Design the sheet for the inner part of a servo motor's stator core, which guides flux from an eight-pole rotor through twelve wound coils. All radii are from the shaft's axis. The rotor is 31.3 mm across and turns at 6,000 rpm. Coils come ready wound on closed formers with a 4.4 mm wide window, and must slide on from outside, filling the radii from 16.9 to 24.1 mm. A separate ring then slides on along the axis. It has twelve flats at 24.2 mm, each with a groove 3.1 mm wide at the flat and 3.8 mm at its 25.25 mm floor. The stack is 29 mm long, each tooth carries 0.17 mWb, and peak torque is 2.5 N m. The yearly need is stacks for 20,000 motors.

At 6,000 rpm four pole pairs give 400 Hz, so the sheet is thin: 0.35 mm M270-35A, 83 to a stack. At 1.66 million sheets a year it is stamped in a progressive die, from strip with bonding varnish.

The teeth are straight and 4.2 mm wide, so a closed former passes over them. The flux density is 0.17 mWb / (4.2 × 29.05 mm) = 1.4 T, below saturation. Each tooth ends in a dovetail, 3 mm at the neck and 3.7 mm at the tip. That is narrower than the tooth, so the former clears it, and in the ring's groove it has 0.05 mm of play at the floor and 0.03 mm at each flank.

The bore is 32 mm, for a running gap of 0.35 mm. Bridges 0.5 mm thick and 2.5 mm wide join the teeth there. They keep the bore in one piece and round. They saturate at about 2 T, which limits the leak from tooth to tooth to 2 T × 0.5 mm × 29.05 mm = 0.03 mWb a bridge, a sixth of what a tooth carries.

The part in build123d (millimetres):

```python
"""Stator star."""

from build123d import *

FROM_AXIS = (Align.MIN, Align.CENTER)
SLOTS = 12
STATOR_BORE = 32
SHEET_T = 0.35
TOOTH_W = 4.2
SHOE_X, YOKE_X = 16.8, 24.2  # the flats between which a bobbin sits
BRIDGE_T, BRIDGE_W = 0.5, 2.5
DOVETAIL = (3, 3.7, 1)  # neck, tip, depth
DOVETAIL_PLAY = 0.05
TOOTH_ANGLES = [360 / SLOTS * (k + 0.5) for k in range(SLOTS)]


def dovetail_points(play):
    neck, tip, depth = DOVETAIL
    return [(YOKE_X, -neck / 2 - play), (YOKE_X + depth + play, -tip / 2 - play), (YOKE_X + depth + play, tip / 2 + play), (YOKE_X, neck / 2 + play)]


def star_outline():
    """Twelve teeth with dovetails, joined at the bore by thin bridges that saturate."""
    root = YOKE_X - DOVETAIL_PLAY
    with BuildSketch() as star:
        RegularPolygon(SHOE_X, SLOTS, major_radius=False)
        with PolarLocations(STATOR_BORE / 2 + BRIDGE_T, SLOTS):
            Rectangle(2, BRIDGE_W, align=FROM_AXIS, mode=Mode.SUBTRACT)
        with PolarLocations(0, SLOTS, TOOTH_ANGLES[0]):
            Rectangle(root, TOOTH_W, align=FROM_AXIS)
            Polygon((root, -DOVETAIL[0] / 2), *dovetail_points(0)[1:3], (root, DOVETAIL[0] / 2), align=None)
        Circle(STATOR_BORE / 2, mode=Mode.SUBTRACT)
    return star.sketch


with BuildPart() as star:
    extrude(star_outline(), amount=SHEET_T)

result = star.part
```
